This is the cool outer skin of an oven drawer's insulated front. In mm: x from the middle, y back from the case front, z above the bench.

The opening is 289 wide. Jambs 10.5 wide on either side, at y 0, stop the drawer. The case above begins at z 75; below, a sill's front edge stands at y 17.5, with its top at z 13. A hot plate, 284 wide and near 200 °C, closes the box at y 18 to 19, from z 15 to 72.5. Four insulated screws join it to the skin, with no other contact. They enter tapped bushes, separate parts to be welded inside the skin at x ±100, z 61 and x ±113, z 25. The oven's hot mouth begins at y 19.5.

A pane of 170 x 38, centred at z 52, needs 5 of support all round. The handle's two M4-threaded feet sit at x ±32, z 22, and pull with up to 25 N. Separate plates will close the box's ends.

The user may touch the skin, which should stay below 70 °C. Plan for 3,000 a year.

The skin has to form a box round the insulation, stop on the jambs and stay clear of the hot plate. One laser-cut blank of 1 mm DC01 does this with two folds. It is powder-coated once the end plates and the four bushes are welded on.

The folded channel is 287 mm wide, which leaves 1 mm a side in the opening. The front sheet runs on to 310 mm, and these ears shut on the jambs. Small reliefs separate them from the folds.

The top flange reaches back to y 19 and covers the hot plate's edge with a gap of 0.5 mm. It may be no longer, for it ends 0.5 mm in front of the oven's hot mouth. The bottom flange ends at y 16.5, 1 mm in front of the sill. The top stands at z 74, 1 mm below the case.

The window is 160 x 28 mm, which gives the pane its 5 mm of support. Two 4.5 mm holes let the handle be screwed on from inside, so it touches only the cool skin. I estimate the skin at 62 °C, to be tested.

The model, in build123d:

```python
"""Drawer face."""

from build123d import *

SIDES = (-1, 1)
STEEL = 1.0
BEND = 2 * STEEL  # outer radius
RELIEF = 0.6  # beside a bend that ends within an edge
CLEAR = {2: 2.4, 2.5: 2.9, 3: 3.4, 3.5: 4, 4: 4.5}
WIDTH = 310
FOOT_H = 12
SILL_Y = 17.5
FACE_TOP_Z, BOX_W, BOX_Y = 74, 287, 19
FACE_H, FACE_Z = FACE_TOP_Z - FOOT_H, (FACE_TOP_Z + FOOT_H) / 2
WINDOW_W, WINDOW_H, WINDOW_R, WINDOW_Z = 160, 28, 4, 52
HANDLE_PITCH = 64
HANDLE_Z = 22
HANDLE_POSTS = [(s * HANDLE_PITCH / 2, HANDLE_Z) for s in SIDES]


def folded(corners, t, radius=None):
    """Section of a sheet that runs along the corners and lies to their left."""
    line, radius = [Vector(*c) for c in corners], radius or t
    ways = [(b - a).normalized() for a, b in zip(line, line[1:])]
    lefts = [Vector(-w.Y, w.X) for w in ways]
    other = [p + (a + b) * (t / (1 + a.dot(b))) for p, a, b in zip(line, lefts[:1] + lefts, lefts + lefts[-1:])]
    with BuildSketch() as section:
        Polygon(*line, *other[::-1], align=None)
        for k in range(1, len(line) - 1):
            inner, outer = (other[k], line[k]) if ways[k - 1].cross(ways[k]).Z > 0 else (line[k], other[k])
            fillet(section.vertices().sort_by_distance(inner)[0], radius)
            fillet(section.vertices().sort_by_distance(outer)[0], radius + t)
    return section.sketch


def across(y):
    """The upright plane at y, with x and z as in the product; its normal points to the front."""
    return Plane.XZ.offset(-y)


with BuildPart() as face:
    extrude(Plane.YZ * folded([(BOX_Y, FACE_TOP_Z), (-STEEL, FACE_TOP_Z), (-STEEL, FOOT_H), (SILL_Y - STEEL, FOOT_H)], STEEL), BOX_W / 2, both=True)
    with BuildSketch(across(0)), Locations((0, FACE_Z)):  # ears that shut on the jambs, with bend reliefs
        RectangleRounded(WIDTH, FACE_H, STEEL)
        Rectangle(BOX_W, FACE_H, mode=Mode.SUBTRACT)
        with GridLocations(BOX_W + RELIEF, FACE_H, 2, 2):
            Rectangle(RELIEF, 2 * BEND + STEEL, mode=Mode.SUBTRACT)
    extrude(amount=STEEL)
    with BuildSketch(across(0)):
        with Locations((0, WINDOW_Z)):
            RectangleRounded(WINDOW_W, WINDOW_H, WINDOW_R)
        with Locations(HANDLE_POSTS):
            Circle(CLEAR[4] / 2)
    extrude(amount=STEEL, mode=Mode.SUBTRACT)

result = face.part
```
